A slim input shaft brings belt drive to a strain wave set in a robot's wrist, at up to 6,300 rpm and about 0.7 N m, gear losses included. Along its axis, from the arm's middle plane outward, it runs in a 5 × 11 × 5 mm bearing at 34.5 to 39.5 mm and an 8 × 16 × 5 mm bearing at 70.4 to 75.4 mm; between them it passes the 11 mm bore of the gear cup and drives a wave generator with an 8 mm bore that starts at 58.4 mm, its set screw at about 67 mm. A toothed pulley with an 8 mm D-shaped bore begins at 78 mm, with the belt's middle at 82.3 mm and a pull of up to 150 N; a cover closes the space at 88.9 mm. Each year takes 3,000 shafts.

Torque is trivial here: 0.7 N m twists an 8 mm shaft with about 7 MPa. Belt pull decides the outer end. It acts 9.4 mm beyond the bearing, so 150 N bends the shaft with 1.4 N m at the bearing, and with roughly 30 MPa at the wave generator's flat beside it. Plain 42CrMo4 bar, turned and left unhardened, is ample.

The diameters step up from the inner end: 5 mm for the small bearing, 6.5 mm through the cup, then a 10 mm collar that stops the wave generator at 58.4 mm. From there it is 7.98 mm to the end, so wave generator, bearing and pulley all slide on from outside. That leaves the 8 mm bearing's inner ring up to 0.02 mm loose, and since the belt always pulls one way while the shaft turns, a loose ring would creep and wear the soft steel. A tighter seat would be in the wave generator's way, so the ring is set on the shaft with retaining compound, used sparingly and kept off the bearing's seals. Once it has cured, bearing and shaft come out together.

Two flats are milled 1 mm deep. The short one takes the wave generator's set screw. The outer one starts at 78 mm, and its end is the pulley's stop, so no spacer is needed. The shaft ends at 87.3 mm, 1.6 mm short of the cover.

The model, in build123d:

```python
"""J5 shaft."""

import math
from collections import namedtuple
from build123d import *

LEAD_IN = 0.4
SLOT_SWING = 3.5
GROOVE = 2.5
RING_CUTS = {"groove": GROOVE, "track": 12}  # their widths
PITCH = {3: 0.5, 4: 0.7, 5: 0.8, 6: 1, 8: 1.25, 10: 1.5, 16: 2}
WAYS = {"+X": Vector(1, 0, 0), "-X": Vector(-1, 0, 0), "+Y": Vector(0, 1, 0), "-Y": Vector(0, -1, 0), "+Z": Vector(0, 0, 1), "-Z": Vector(0, 0, -1)}
CENTRE = (0, 0)


def sign(way):
    return 1 if way[0] == "+" else -1


def point(way, level, spot=CENTRE):
    place = list(spot)
    place.insert("XYZ".index(way[1]), level)
    return Vector(*place)


def on(way, level, spot=CENTRE, turn=0):
    """The place of a piece that stands on that face, its own z along the way."""
    return Location(Plane(point(way, level, spot), x_dir=(0, 1, 0) if way[1] == "X" else (1, 0, 0), z_dir=WAYS[way])) * Rot(0, 0, turn)


def polar(radius, angle, centre=CENTRE):
    return centre[0] + radius * math.cos(math.radians(angle)), centre[1] + radius * math.sin(math.radians(angle))


def oblong(u0, u1, v0, v1, radius=0):
    return [(u0, v0, radius), (u1, v0, radius), (u1, v1, radius), (u0, v1, radius)]


def outline(corners, way="+Z", level=0):
    """A flat face through corners (u, v) or (u, v, radius)."""
    spots, runs = [point(way, level, c[:2]) for c in corners], []
    for k, here in enumerate(spots):
        radius = corners[k][2] if len(corners[k]) > 2 else 0
        a, b = (spots[k - 1] - here).normalized(), (spots[(k + 1) % len(spots)] - here).normalized()
        half = math.radians(a.get_angle(b)) / 2
        leg = radius / math.tan(half)
        runs.append((here + a * leg, here + (a + b).normalized() * (radius / math.sin(half) - radius), here + b * leg) if radius else (here,))
    edges = []
    for before, run in zip(runs[-1:] + runs, runs):
        if (run[0] - before[-1]).length > 1e-6:
            edges.append(Edge.make_line(before[-1], run[0]))
        if len(run) > 1:
            edges.append(Edge.make_three_point_arc(*run))
    face = Face(Wire(edges))
    return face if face.normal_at().dot(WAYS[way]) > 0 else outline(corners[::-1], way, level)


def prism(way, start, end, corners, draft=0, edge=0):
    """An outline extruded from one level to another, with draft and a rounded far edge."""
    face, depth = outline(corners, way, start), abs(end - start)
    solid = Solid.extrude(face, WAYS[way] * depth)
    if draft:
        walls = [f for f in solid.faces() if abs(f.normal_at().dot(WAYS[way])) < 0.5]
        solid = solid.draft(walls, Plane(on(way, start)), draft)
    if edge:
        solid = solid.fillet(edge, solid.faces().sort_by(Axis((0, 0, 0), WAYS[way]))[-1].edges())
    return solid


def spun(axis, corners, spot=CENTRE):
    """A body of revolution through corners (radius, level) or (radius, level, rounding)."""
    return Solid.revolve(outline(corners, "-Y"), 360, Axis.Z).moved(on("+" + axis, 0, spot, 90 if axis == "X" else 0))


Cut = namedtuple("Cut", "kind what way level spots size depth")


def faced(what, way, level, corners, rise=8):
    """A flat face: all that stands over it within the outline is milled away."""
    return Cut("face", what, way, level, corners, 0, rise)


def slot_arc(spot):
    """Start, middle and end of a curved slot."""
    return [polar(math.hypot(*spot), math.degrees(math.atan2(spot[1], spot[0])) + k * SLOT_SWING) for k in (-1, 0, 1)]


def machine(cuts):
    """Takes the listed features out of the part that is being built."""
    for kind, _, way, level, spots, size, depth in cuts:
        r = size / 2
        if kind == "face":
            add(prism(way, level, level + sign(way) * depth, spots), mode=Mode.SUBTRACT, clean=False)
            continue
        if kind in RING_CUTS:
            add(spun("Z", oblong(r - RING_CUTS[kind] / 2, r + RING_CUTS[kind] / 2, -depth, 0)).moved(on(way, level)), mode=Mode.SUBTRACT, clean=False)
            continue
        if kind == "slot":
            face = Plane(on(way, level))
            arcs = [Edge.make_three_point_arc(*[face.to_local_coords(point(way, level, place)) for place in slot_arc(spot)]) for spot in spots]
            add([Solid.extrude(Face(arc.offset_2d(r)), (0, 0, -depth)).moved(face.location) for arc in arcs], mode=Mode.SUBTRACT, clean=False)
            continue
        if kind == "sink":
            wall = [(r, 0), (r, depth)]
        elif kind == "seat":
            wall = [(r, 0), (r, depth - LEAD_IN), (r + LEAD_IN, depth)]
        elif kind in ("tap", "jig"):
            core = r - PITCH[size] / 2
            wall = [(core, -depth - 2 * PITCH[size]), (core, -depth), (r, -depth), (r, 0)]
        else:
            wall = [(r, -depth), (r, 0)]
        tool = spun("Z", [(0, wall[0][1] - 0.5 * r * (kind == "gauge")), *wall, (0, wall[-1][1])])
        add([tool.moved(on(way, level, spot)) for spot in spots], mode=Mode.SUBTRACT, clean=False)


SMALL_SHAFT = 8
SHAFT_FLAT = 3  # from the axis of an 8 mm shaft
BELT_PLANE = 82.3
Belt = namedtuple("Belt", "way length width small large")
BELTS = {"J5": Belt("+Y", 603, 6, 26, 26), "J6": Belt("-Y", 789, 8, 18, 60)}
EAR_FLOOR = 37
CUP_DEEP = 21.4
Round = namedtuple("Round", "outside inside")


def steps(start, *lands):
    """A stepped contour (diameter, level), from lands (diameter, where it ends)."""
    levels = [start, *(end for _, end in lands)]
    return [(d, level) for k, (d, _) in enumerate(lands) for level in levels[k : k + 2]]


def broken(contour, side):
    """The contour with its outer corners chamfered. side: 1 outside, -1 in a bore."""
    padded, out = [(contour[0][0] - 9 * side, contour[0][1]), *contour, (contour[-1][0] - 9 * side, contour[-1][1])], []
    for before, (d, z), after in zip(padded, padded[1:], padded[2:]):
        if before[1] == z and side * (d - before[0]) > 1 and after[0] == d:
            out += [(d - 2 * side * LEAD_IN, z), (d, z + LEAD_IN)]
        elif after[1] == z and side * (d - after[0]) > 1 and before[0] == d:
            out += [(d, z - LEAD_IN), (d - 2 * side * LEAD_IN, z)]
        else:
            out.append((d, z))
    return out


def half_section(shape):
    inside = broken(shape.inside, -1) if shape.inside else [(0, shape.outside[0][1]), (0, shape.outside[-1][1])]
    return outline([(d / 2, z) for d, z in broken(shape.outside, 1) + inside[::-1]], "-Y")


def shaft_flat(what, start, end):
    return faced(what, "+X", SHAFT_FLAT, oblong(-9, 9, start, end, 4.5 if end - start > 10 else 2), 2)


def pulley_flat(joint, origin=0):
    """The flat that drives a pulley, which stops against its end."""
    return shaft_flat("flat for the pulley", BELT_PLANE - BELTS[joint].width / 2 - 1.3 - origin, BELT_PLANE + 8 - origin)


J5_SPLINE_AT = EAR_FLOOR + CUP_DEEP
# The outer bearing's inner ring slides on to the last land and is set there with retaining compound
J5_SHAFT_SHAPE = Round(steps(EAR_FLOOR - 2.5, (5, EAR_FLOOR + 2.5), (6.5, J5_SPLINE_AT - 3), (10, J5_SPLINE_AT), (SMALL_SHAFT - 0.02, BELT_PLANE + 5)), None)
J5_SHAFT_CUTS = [shaft_flat("flat for the wave generator", J5_SPLINE_AT + 6, J5_SPLINE_AT + 11.5), pulley_flat("J5")]

with BuildPart() as shaft:
    revolve(half_section(J5_SHAFT_SHAPE), Axis.Z)
    machine(J5_SHAFT_CUTS)

result = shaft.part
```
